Each broad side of the valve's port end needs a wall that holds the port flange and closes the gap in which the gate runs. Datum: port axis on the wall's inner face, x away from the gate's pocket.

- The flange's spigot is 415.6 round with four flats, 389.6 across both ways. The flange's rim, 425 across, rests on the outer face.
- Edge bars stand under the wall. Their outer faces lie at y ±207 and x 214, and their outer edges are bevelled 4 mm for a weld that must fuse right through.
- At x -221 the wall meets the pocket's 5 mm sheet in a butt weld, inner faces flush.

The load is 1 bar from outside. The inside sees high vacuum, so no seam may leave a crevice. 240 a year.

This is a flat frame with one large opening, so it is laser cut from 6 mm 304L. At this number no press tool pays.

The longest unsupported reach is from the opening to the pocket-side corners, about 95 mm. Even as a free cantilever it sees 3 x 0.1 x 95² / 6² = 75 MPa, well below yield.

The opening follows the spigot with 0.2 play a side. The outline stands 1 mm beyond the bars, which gives the rim weld a lip to melt and cap.

Along the pocket edge the outer face is bevelled from 6 down to 5 over 6 mm. The butt weld then joins equal thicknesses and fuses evenly, while the inner face stays flat and flush.

The part in CadQuery (millimetres):

```python
"""Port plate. One edge tapers down to the pocket's wall for the butt weld."""

import cadquery as cq

BODY_W = 414
WALL = 5
SEAM_X, END_X = -221, 209
PLATE_T, PLATE_LIP, PLATE_TAPER = 6, 1, 6
SPIGOT_D, SPIGOT_FLATS = 416, 390  # the opening: the flange's spigot with 0.2 play a side
PLATE_W = BODY_W + 2 * PLATE_LIP

spigot = (
    cq.Workplane("XY")
    .circle(SPIGOT_D / 2)
    .extrude(PLATE_T)
    .intersect(cq.Workplane("XY").rect(SPIGOT_FLATS, SPIGOT_FLATS).extrude(PLATE_T))
)

taper = (
    cq.Workplane("XZ")
    .polyline([(SEAM_X, WALL), (SEAM_X + PLATE_TAPER, PLATE_T), (SEAM_X, PLATE_T)])
    .close()
    .extrude(PLATE_W / 2, both=True)
)

plate = (
    cq.Workplane("XY", origin=(SEAM_X, 0, 0))
    .box(END_X + WALL + PLATE_LIP - SEAM_X, PLATE_W, PLATE_T, centered=(False, True, False))
    .edges("|Z and >X")
    .fillet(PLATE_LIP)
    .cut(spigot)
    .cut(taper)
)

result = plate
```
